Each robot has two clamps that grip 32 mm insulating diameters of its welding torch, one for the torch and one for a sensor, and this is the removable half of either, 800 a year. The fixed half is 56 mm wide and 42 mm long, ends 0.5 mm short of the torch's axis, and has M5 threads 22 mm either side of that axis, at 9 and 33 mm from one end. A hard start of the wrist could twist the grip by 50 N m at most, and the torch must come out with ordinary keys amid spatter.

The cap is a block with half a bore, milled from 6061 bar, 56 × 42 mm to match the fixed half. It too ends 0.5 mm short of the axis, so 1 mm stays open between the halves and the screws always press on the torch.

By friction alone, 50 N m on a 16 mm radius asks for 50 / 0.016 / (2 × 0.15) ≈ 10.4 kN of clamping, or 2.6 kN a screw, an easy load for M5. The cap is 28 mm high from the axis, which leaves 12 mm over the bore, so it presses evenly along the insulating sleeve. The heads are sunk 14 mm in 10 mm counterbores, out of the way of knocks. About 3 mm of wall stays between screw holes and bore, and 1 mm outside the counterbores, the thinnest place.

CAD program (build123d, mm):

```python
"""Clamp cap."""

import math
from functools import cache
from typing import NamedTuple
from build123d import *

X, Y, Z = Vector(1, 0, 0), Vector(0, 1, 0), Vector(0, 0, 1)
CUT = Mode.SUBTRACT
PEDESTAL_H = 250
SHOULDER_X, SHOULDER_Z = -170, 480  # axis 2 from axis 1 and the base face
UPPER_ARM_L = 720
FOREARM_RISE, FOREARM_L = 220, 788  # 170 + 720 + hypot(220, 788) = 1708
LEAN = 4
LIFT = -1
BEND = -59
BASE = Pos(0, 0, PEDESTAL_H)
ARM = BASE * Pos(SHOULDER_X, 0, SHOULDER_Z) * Rot(0, LEAN, 0)
ELBOW = ARM * Pos(0, 0, UPPER_ARM_L) * Rot(0, LIFT, 0)
FOREARM = ELBOW * Pos(0, 0, FOREARM_RISE)
WRIST = FOREARM * Pos(-FOREARM_L, 0, 0) * Rot(0, BEND, 0)
LEAD_IN = 0.8
REAM_UNDER = 0.2
GLAND = 1.4  # a 45 degree gland of so many cords squeezes its O-ring by 18% and is 80% full
FINE_PITCH = {20: 1.5}
PITCH = {3: 0.5, 4: 0.7, 5: 0.8, 6: 1, 8: 1.25, 10: 1.5, 12: 1.75, 16: 2, **FINE_PITCH}
TAP_DRILL = {3: 2.5, 4: 3.3, 5: 4.2, 6: 5, 8: 6.8, 10: 8.5, 12: 10.2, 16: 14, 20: 18.5}
CLEARANCE = {3: 3.4, 4: 4.5, 5: 5.5, 6: 6.6, 8: 9, 10: 11, 12: 13.5, 16: 17.5}
COUNTERBORE = {3: 6.5, 4: 8, 5: 10, 6: 11, 8: 15, 10: 18, 12: 20, 16: 32}


def along(way, x=0.0, y=0.0, z=0.0):
    """The place at x, y, z whose own z points that way."""
    return Plane((x, y, z), x_dir=Y if way.X else X, z_dir=way).location


class Cut(NamedTuple):
    """A round cut from the mouth at, whose z points out of the metal. kind: drill, dimple (blind), tap, ream, spot (flat-bottomed),
    face, bore, groove (in a bore), seat (H7, with a lead-in), or gland (only the lead-in, of a seat that is bored from its other end). cored: the diameter that is open beforehand.
    through: a tap or reamer runs out. island: the diameter that a face leaves standing. cord: of an O-ring that a flange squeezes into a lead-in.
    edge: the chamfer that breaks its mouth."""
    name: str
    kind: str
    at: Location
    d: float
    depth: float
    cored: float = 0
    through: bool = False
    island: float = 0
    cord: float = 0
    edge: float = 0

    @property
    def lead_in(self):
        return GLAND * self.cord or self.edge or LEAD_IN


class Screws(NamedTuple):
    """A set of cap screws in a link's frame: seats lie under the heads, and the thread begins grip below them."""
    name: str
    size: int
    length: int
    grip: float
    frame: Location
    seats: list

    @property
    def copies(self):
        return [f"{self.name}-{k + 1}" for k in range(len(self.seats))]

    def clear(self, start=0.0, through=None):
        """Clearance holes, from start below the heads."""
        depth = self.grip - start if through is None else through
        return [Cut(self.name, "drill", s * Pos(0, 0, -start), CLEARANCE[self.size], depth) for s in self.seats]

    def sunk(self, depth, d=0.0):
        """Counterbores or spot faces for the heads."""
        return [Cut(self.name, "spot", s * Pos(0, 0, depth), d or COUNTERBORE[self.size], depth) for s in self.seats]

    def tapped(self, through=0.0):
        depth = through or math.ceil(self.length - self.grip + 2 * PITCH[self.size])
        return [Cut(self.name, "tap", s * Pos(0, 0, -self.grip), self.size, depth, through=bool(through)) for s in self.seats]


def seen_from(place, *cuts):
    return [c._replace(at=place.inverse() * c.at) for group in cuts for c in group]


def drill_depth(cut):
    """Taps and reamers in blind holes need drilled room under their tips."""
    return cut.depth + (0 if cut.through else 2 * PITCH[cut.d] if cut.kind == "tap" else 1 if cut.kind == "ream" else 0)


def spun(points, at=Location()):
    """The solid of an (r, z) outline about the z of at."""
    return Solid.revolve(Face(Wire.make_polygon([(r, 0, z) for r, z in points])), 360, Axis.Z).moved(at)


def cutter(cut):
    if cut.kind == "land":
        outline = Wire.make_polygon([(x, y, 0) for x, y in rect(cut.x0, cut.x1, cut.y0, cut.y1)])
        return Solid.extrude(Face(outline).fillet_2d(cut.r, outline.vertices()), Z * cut.depth).moved(cut.at)
    r, deep = cut.d / 2, -cut.depth
    if cut.kind in ("tap", "ream") and not cut.through:
        core, end = (TAP_DRILL[cut.d] if cut.kind == "tap" else cut.d - REAM_UNDER) / 2, -drill_depth(cut)
        return spun([(0, 0), (r, 0), (r, deep), (core, deep), (core, end), (0, end - core * math.tan(math.radians(20)))], cut.at)
    if cut.kind == "dimple":
        return spun([(0, 2), (r, 2), (r, deep), (0, deep - r * math.tan(math.radians(31)))], cut.at)
    if cut.kind == "seat":
        return spun([(0, 0), (r + cut.lead_in, 0), (r, -cut.lead_in), (r, deep), (0, deep)], cut.at)
    if cut.kind == "gland":
        return spun([(0, 0), (r + cut.lead_in, 0), (r - 1, -cut.lead_in - 1), (0, -cut.lead_in - 1)], cut.at)
    return spun(rect(cut.island / 2, r, deep, 0), cut.at)


def machine(cuts):
    """Takes faces, bores and holes out of the part in hand."""
    cuts = [*cuts, *[c._replace(kind="gland") for c in cuts if c.kind in ("drill", "spot") and c.edge]]
    for kinds in (("land",), ("face",), ("bore",), ("seat",), ("gland", "groove", "spot"), ("drill", "dimple", "tap", "ream")):
        if tools := [cutter(c) for c in cuts if c.kind in kinds]:
            add(tools, mode=CUT)


def turn(points, at=Location(), mode=Mode.ADD):
    """Revolves an (r, z) outline about the z of at."""
    with BuildSketch(Plane(at * Rot(90, 0, 0))) as outline:
        with BuildLine():
            Polyline(*points, close=True)
        make_face()
    revolve(outline.sketch, Axis(at), mode=mode)


def rod(d, z0, z1, at=Location(), bore=0.0, mode=Mode.ADD):
    turn([(bore / 2, z0), (d / 2, z0), (d / 2, z1), (bore / 2, z1)], at, mode)


def slab(points, z0, z1, at=Location(), r=0.0, taper=0.0, mode=Mode.ADD):
    """Extrudes a polygon with corners of radius r from z0 to z1 of at."""
    with BuildSketch(Plane(at * Pos(0, 0, z0))) as outline:
        with BuildLine():
            Polyline(*points, close=True)
        make_face()
        if r:
            fillet(outline.vertices(), r)
    extrude(outline.sketch, amount=abs(z1 - z0), dir=Plane(at).z_dir * math.copysign(1, z1 - z0), taper=taper, mode=mode)


def rect(x0, x1, y0, y1):
    return [(x0, y0), (x1, y0), (x1, y1), (x0, y1)]


TWIST_AXIS = along(-X)
CLAMP_W = 56
CLAMP_L = 42
CLAMP_H = 28
CLAMP_GAP = 0.5
SLEEVE_D = 32
CLAMPS = [TWIST_AXIS * Pos(0, 0, 226), TWIST_AXIS * Pos(0, 0, 300) * Rot(0, 0, 180)]  # the fixed half lies on a clamp's own +y, and the cap on its -y
CAP_SEAT = 14
CLAMP_SCREWS = [Screws(name, 5, 25, CAP_SEAT + CLAMP_GAP, WRIST, [c * along(-Y, x, -CAP_SEAT, z) for x in (-22, 22) for z in (9, CLAMP_L - 9)]) for name, c in zip(("Torch clamp screw", "Tracker clamp screw"), CLAMPS)]
CAP_CUTS = seen_from(CLAMPS[0], CLAMP_SCREWS[0].sunk(CLAMP_H - CAP_SEAT), CLAMP_SCREWS[0].clear(through=CAP_SEAT - CLAMP_GAP))


@cache
def clamp_half(side):
    with BuildPart() as half:
        slab(rect(-CLAMP_W / 2, CLAMP_W / 2, side * CLAMP_GAP, side * CLAMP_H), 0, CLAMP_L, r=1.5)
        rod(SLEEVE_D, 0, CLAMP_L, mode=CUT)
    return half.part


with BuildPart() as cap:
    add(clamp_half(-1))
    machine(CAP_CUTS)

result = cap.part
```
